- One of eight feet on which an 8 m measuring vehicle is set down. This one holds the vehicle sideways and leaves it free to grow along one line.
- Datum: underside of the vehicle's floor, z up.
- Floor: 25 mm plate with an M30 x 1.5 thread right through.
- Above it is a clear tube of 90 mm bore up to the deck, whose underside is at z 275 and top at z 300. The deck has a 13.5 mm hole, sunk 22 mm wide and 13 deep, for an M8 x 60 lock screw on a 4 mm washer.
- Below: a lying hardened roller, 40 mm across, with its axis at z -80.3 when the vehicle is down. The vehicle may arrive 15 mm off.
- Load 9 kN downward.
- Height adjusts by 5 mm each way, from above the deck.
- Ten a year; dry hall.

Adjustment from above decides the form: a 25 mm stem rises from the thread to 10 mm below the deck. Its top has a 10 mm hexagon socket, which a key reaches through the 13.5 mm hole, and an M8 thread below that for the lock screw. The screw draws the foot up, the way the load does, so locking does not shift it.

The M30 x 1.5 thread is long enough to fill the 25 mm floor at both ends of the 5 mm adjustment.

The sole is 50 mm across with a 90 degree vee, 36 mm wide, so the roller's top still enters it at 15 mm off. The rim then meets the roller on a slope of only 9 degrees, so sliding in against friction has to be tested. The roller touches two lines 41 mm long. At 9 kN that gives 0.53 GPa, so the C45 is hardened there. An 8 mm root radius stays 5 mm clear of the roller.

The groove must point along the line of growth, so its height can only be set by half turns, 0.75 mm apart. The other feet are levelled to this one.

The model, in OpenSCAD:

```openscad
/* Vee foot. Its groove is locked pointing at the centring foot, so that the plate can grow; the other seven feet are levelled to this one.
It bears on the cell's roller along two lines of 41, with 0.53 GPa at the rated load. */

$fn = 96;
eps = 0.01;

HEIGHT = 400;
UNDER = 100;  // air under the raised plate
SKIN = 25;
DECK_Z = HEIGHT - SKIN;
FOOT_D = 50;
FOOT_H = 70;
FOOT_SEAT = 36;  // 90 degrees: a vee for a lying roller of 40 in the cell's floor
VEE_ROOT_R = 8;
FOOT_THREAD = 30;  // levelling spindle, 5 each way
FOOT_THREAD_L = 47;
FOOT_NECK = 12;
FOOT_STEM = 25;  // its stem rises in a spacer tube to just under the deck
FOOT_TOP = DECK_Z - UNDER - 10;
FOOT_KEY = 10;  // hexagon socket in its top, over the lock screw's thread
FOOT_KEY_DEPTH = 14;
FOOT_MOUTH = 18;
FOOT_PILOT = [10.2, 17];
FOOT_TAP_DEPTH = 41;
PITCH = 1.25;  // lock screw, M8
FINE_PITCH = 1.5;  // levelling threads and their relief
RELIEF_W = 5;
RELIEF_DEPTH = 1.2;

// The room that drills leave, from [diameter, depth] pairs.
module hole_form(steps) {
    last = steps[len(steps) - 1];
    rotate_extrude()
        polygon(concat(
            [[0, eps], [steps[0][0] / 2, eps]],
            [for (s = steps) [s[0] / 2, -s[1]]],
            last[0] > 0 ? [[0, -last[1]]] : []
        ));
}

// A blind thread; its drill goes three pitches further.
module tap(d, depth, pitch) {
    core = d - pitch;
    end = depth + 3 * pitch;
    hole_form([[d, 0], [d, depth], [core, depth], [core, end], [0, end + 0.3 * core]]);
}

// Revolves an outline of [diameter, z] corners about z.
module turned(outline) {
    rotate_extrude()
        polygon([for (p = outline) [p[0] / 2, p[1]]]);
}

module hexagon(flats, height) {
    cylinder(h = height, r = flats / 2 / cos(30), $fn = 6);
}

// The outline of a levelling thread that rises from a shoulder, with its relief.
function spindle(d, shoulder, length) =
    let (relief = d - 2 * RELIEF_DEPTH, tip = shoulder + length)
    [
        [relief, shoulder],
        [relief, shoulder + RELIEF_W],
        [d, shoulder + RELIEF_W],
        [d, tip - FINE_PITCH],
        [d - 2 * FINE_PITCH, tip]
    ];

FOOT_THREAD_Z = FOOT_THREAD_L - FOOT_NECK;

// z = 0 is the underside of the plate.
module turned_foot() {
    pilot = FOOT_PILOT[0];
    difference() {
        turned(concat(
            [[0, -FOOT_H], [FOOT_D - 4, -FOOT_H], [FOOT_D, 2 - FOOT_H], [FOOT_D, -FOOT_NECK]],
            spindle(FOOT_THREAD, -FOOT_NECK, FOOT_THREAD_L),
            [[FOOT_STEM, FOOT_THREAD_Z], [FOOT_STEM, FOOT_TOP - 1], [FOOT_STEM - 2, FOOT_TOP], [0, FOOT_TOP]]
        ));
        translate([0, 0, FOOT_TOP]) {
            hole_form([[FOOT_MOUTH, 0], [pilot, (FOOT_MOUTH - pilot) / 2], FOOT_PILOT]);
            tap(8, FOOT_TAP_DEPTH, PITCH);
        }
    }
}

// A hexagon key turns it through the deck; its lock screw then draws it up, the way that the load does.
module foot() {
    difference() {
        turned_foot();
        translate([0, 0, FOOT_TOP - FOOT_KEY_DEPTH])
            hexagon(FOOT_KEY, FOOT_KEY_DEPTH + eps);
    }
}

// The groove along y, with a rounded root.
module vee() {
    rotate([90, 0, 0])
        linear_extrude(height = 2 * FOOT_D, center = true)
            hull() {
                translate([-FOOT_SEAT / 2, -FOOT_H - eps])
                    square([FOOT_SEAT, eps]);
                translate([0, FOOT_SEAT / 2 - FOOT_H - VEE_ROOT_R * sqrt(2)])
                    circle(r = VEE_ROOT_R);
            }
}

difference() {
    foot();
    vee();
}
```
